- Sets the tension of a crawler's track: grease pumped in pushes it forward off a fixed ram, and the recoil springs with it.
- Datum: the rear end of the outer spring; forward is towards the idler.
- An 8 mm steel ring, 53.5 mm bore and 84 outside, lies behind that spring and has to be pushed.
- Outer spring: 54 mm inside, 84 outside.
- Inner spring: 34 mm inside, 52 outside; it ends 8 mm ahead of the datum.
- A stop stands 140 mm ahead; the pack must close by 20 mm before touching it.
- A shoulder screw with an M12 thread, 18 mm long, enters the front end and pulls with 8.2 kN.
- Ram: 25 mm rod, 96 mm long, from a 40 mm head behind. The head must be able to touch the cylinder.
- Rod seal 25 × 33 × 6 mm; wiper 25 × 33 × 4 mm, 6.5 mm high with its lip.
- Pressure: 280 bar at 13.7 kN.
- Mud. 200 a year.

The barrel has to fit inside the inner spring and still hold 280 bar. At 32 mm outside and 25 bore its wall is 3.5 mm, and the stress at the bore is about 116 MPa. C45 takes that easily and turns well.

The seals need 33 mm grooves, wider than the barrel itself. I put them at the rear, where the piece has to be thick anyway: a 53 mm step centres ring and outer spring and bears the inner one, and a 68 mm flange pushes the ring. Flange, bore and both grooves are cut in one chucking, so they run true.

The bore is 98 mm deep. When the ram's head meets the mouth, its rod still has 2 mm to the floor.

The front end lies 120 mm ahead of the datum, which leaves the 20 mm of recoil. It is tapped M12, 22 mm deep. About 8 mm of solid steel remains between that hole and the grease.

The model, in build123d:

```python
"""Grease cylinder. The springs' rear seat; grease pumped in behind its floor pushes it forward, off the ram."""

import math
from build123d import *

END_THREAD, END_RELIEF, END_SINK, TAP_ROOM = 28, 4, 13, 4
LEAD_IN = 1
RECOIL = 20
SPRING_L = 180
GUIDE_D = 53
GUIDE_L = 8
STEM_D = 32
FRONT_CUP = 40
SPRING_PLATE_T = 8
BOLT_TAP = 22
BARREL_FLANGE_D, BARREL_FLANGE_T, BORE_D, BORE_L = 68, 6, 25, 98
ROD_SEAL_D = 33
ROD_SEAL_GROOVE = 7
WIPER_D = 33
WIPER_GROOVE = 4
MOUTH_D = 29
LAND = 3
STEM_L = SPRING_L - FRONT_CUP - RECOIL
MOUTH = SPRING_PLATE_T + BARREL_FLANGE_T
WIPER_AT = MOUTH - LAND - WIPER_GROOVE
ROD_SEAL_AT = WIPER_AT - LAND
TAP_DRILL = {6: 5, 8: 6.8, 12: 10.2}


def outline(points, radius=0, plane=Plane.XY):
    """A polygon on a plane; a third number at a corner is the radius there."""
    with BuildSketch(plane) as sketch:
        Polygon(*[p[:2] for p in points], align=None)
        for p in points:
            if corner := (p[2] if len(p) > 2 else radius):
                fillet(sketch.vertices().sort_by_distance((p[0], p[1], 0))[0], corner)
    return sketch.sketch


def section(points):
    """Half the section of a round piece, from (radius, z) points."""
    return outline(points, plane=Plane.XZ)


def ring(inner, outer, z0, z1):
    return section([(inner / 2, z0), (outer / 2, z0), (outer / 2, z1), (inner / 2, z1)])


def end_hole(z, way, thread=END_THREAD, relief=END_RELIEF):
    """The section of an M12 hole in the end of a round piece; with relief = 0, as here, its mouth is only countersunk."""
    tap, sink, hole = TAP_DRILL[12] / 2, (END_SINK - 12) / 2, thread + TAP_ROOM
    mouth = [(END_SINK / 2, relief), (12 / 2, relief)] if relief else [(12 / 2, sink)]
    steps = [(0, 0), (END_SINK / 2, 0), *mouth, (12 / 2, thread), (tap, thread), (tap, hole), (0, hole + tap * math.tan(math.radians(20)))]
    return section([(r, z + way * depth) for r, depth in steps])


def spring_guide(length):
    """From a plate's face: the step that centres the outer spring and bears the inner one, and the stem that ends the recoil."""
    c = LEAD_IN
    return [(GUIDE_D / 2, 0), (GUIDE_D / 2, GUIDE_L - c), (GUIDE_D / 2 - c, GUIDE_L), (STEM_D / 2, GUIDE_L), (STEM_D / 2, length - c), (STEM_D / 2 - c, length)]


def cylinder_profile():
    """The outside, then the bore; z = 0 is the datum, the rear end of the outer spring, and z points backward."""
    barrel, flange, floor, c = [(r, -z) for r, z in spring_guide(STEM_L)[:0:-1]], BARREL_FLANGE_D / 2, MOUTH - BORE_L, LEAD_IN
    return [(0, -STEM_L), *barrel, (GUIDE_D / 2, SPRING_PLATE_T), (flange, SPRING_PLATE_T),
            (flange, MOUTH - c), (flange - c, MOUTH), (MOUTH_D / 2, MOUTH), (MOUTH_D / 2, WIPER_AT), (BORE_D / 2, WIPER_AT),
            (BORE_D / 2, floor + 2 * c), (BORE_D / 2 - c, floor + c), (BORE_D / 2 - c, floor), (0, floor)]


with BuildPart() as cylinder:
    revolve(section(cylinder_profile()), Axis.Z)
    revolve(end_hole(-STEM_L, 1, BOLT_TAP, 0), Axis.Z, mode=Mode.SUBTRACT)
    revolve(ring(0, WIPER_D, WIPER_AT, WIPER_AT + WIPER_GROOVE), Axis.Z, mode=Mode.SUBTRACT)
    revolve(ring(0, ROD_SEAL_D, ROD_SEAL_AT - ROD_SEAL_GROOVE, ROD_SEAL_AT), Axis.Z, mode=Mode.SUBTRACT)

result = cylinder.part
```
